Forearm of a light gripper arm. Measure from the elbow axis at the servo horn's face: x toward the gripper, z away from the horn, heights up from the axis with the arm level.

At the elbow there is a disc horn with four M3 threads, 2.5 mm deep, on a 14 mm circle, and a middle screw whose head is 5.4 mm across and 1.5 mm proud. Opposite, a 5 mm pin ends at z 3.9, and the bearing's holder begins at z 12.9. The pin has to slide in without force.

The gripper's frame lies on top, from x 132 forward. It has a groove 12.2 mm wide, 1 mm deep, centred on z 6, whose floor is at height 7 and which ends at x 149.2, and two 2.9 mm tapping screws from above at x 137 and 145, whose tips reach down to height 0. Under it, from x 132, the fingers' gear hubs turn with their tops at height −1.4 and reach across the arm's middle.

The elbow servo stalls at 1.8 N·m, and the load hangs at x 213. A lead is taped along the top. One a year.

The load is small, so a plain bar of PETG, 14 mm high and 12 mm wide, is enough: 1800 N·mm over 392 mm³ is under 5 MPa at stall. It prints flat, in one piece with its hub, with the layers running along its length.

The front end decides the shape. The finger gears turn right under the frame, so from x 132 I cut the bar away from below and leave a tongue 7.5 mm thick. Its underside is 0.9 mm above the gears. The stall force at the gripper is 1.8/0.213 = 8.5 N, which gives 7 MPa in the tongue at its first screw hole. The tongue's top fits the frame's groove, so the two tapping screws don't have to keep the gripper straight.

The elbow hub is 24 mm across. Counterbores leave 5.6 mm under the M3 heads, to suit the thin horn. The pin's hole is reamed to 5.03 mm and has a floor, so the pin can travel no more than 0.9 mm toward the servo.

The model, in build123d:

```python
"""Boom."""

from build123d import *

ELBOW_X = 240
ARM_HUB_R = 12
DOWEL_HOLE = 5.03
DOWEL_FLOOR = 3
BOOM_W, BOOM_H, BOOM_END, TONGUE_END, TONGUE_T = 12, 14, 372, 389, 7.5
TONGUE_SCREWS = (377, 385)
HORN_PCD = 14
HORN_GRIP = 5.6
HORN_HOLES = [(x * HORN_PCD / 2, y * HORN_PCD / 2) for x, y in ((1, 0), (0, 1), (-1, 0), (0, -1))]
PILOT_29 = 2.3
CLEAR_3 = 3.4
UP = (0, 0, 1)
DOWN = (0, 0, -1)
LEFT = (0, 1, 0)
CUT = Mode.SUBTRACT
STANDING = (Align.CENTER, Align.CENTER, Align.MIN)


def frame(at, way=UP, x=None):
    return Plane(at, x_dir=x, z_dir=way).location


def block(x, y, z, mode=Mode.ADD):
    with Locations((sum(x) / 2, sum(y) / 2, sum(z) / 2)):
        Box(abs(x[1] - x[0]), abs(y[1] - y[0]), abs(z[1] - z[0]), mode=mode)


def rod(d, length, at=(0, 0, 0), way=UP, mode=Mode.ADD):
    with Locations(frame(at, way)):
        Cylinder(d / 2, length, align=STANDING, mode=mode)


def bore(d, depth, at=(0, 0, 0), way=DOWN, lead=0):
    """A flat-bottomed hole from at, with a lead-in chamfer or countersink of that size."""
    rod(d, depth, at, way, CUT)
    if lead:
        with Locations(frame(at, way)):
            Cone(d / 2 + lead, d / 2, lead, align=STANDING, mode=CUT)


def horn_seat(thick, dowel=False):
    """Holes in a hub that lies on a disc horn at z = 0: the middle one is the pilot over the horn's own screw, and may take the 5 mm pin from the far side."""
    bore(6, DOWEL_FLOOR - 1 if dowel else thick, way=UP, lead=0.4)
    if dowel:
        bore(DOWEL_HOLE, thick - DOWEL_FLOOR, (0, 0, thick), lead=0.3)
    for x, y in HORN_HOLES:
        bore(CLEAR_3, thick, (x, y, 0), UP)
        if thick > HORN_GRIP:
            bore(6.2, thick - HORN_GRIP, (x, y, thick))


end, tip = BOOM_END - ELBOW_X, TONGUE_END - ELBOW_X
with BuildPart() as boom:  # its top lies toward -y
    block((0, tip), (-BOOM_H / 2, BOOM_H / 2), (0, BOOM_W))
    block((end, tip), (TONGUE_T - BOOM_H / 2, BOOM_H / 2), (0, BOOM_W), CUT)
    rod(2 * ARM_HUB_R, BOOM_W)
    horn_seat(BOOM_W, dowel=True)
    for x in TONGUE_SCREWS:
        bore(PILOT_29, TONGUE_T, (x - ELBOW_X, -BOOM_H / 2, BOOM_W / 2), LEFT)

result = boom.part
```
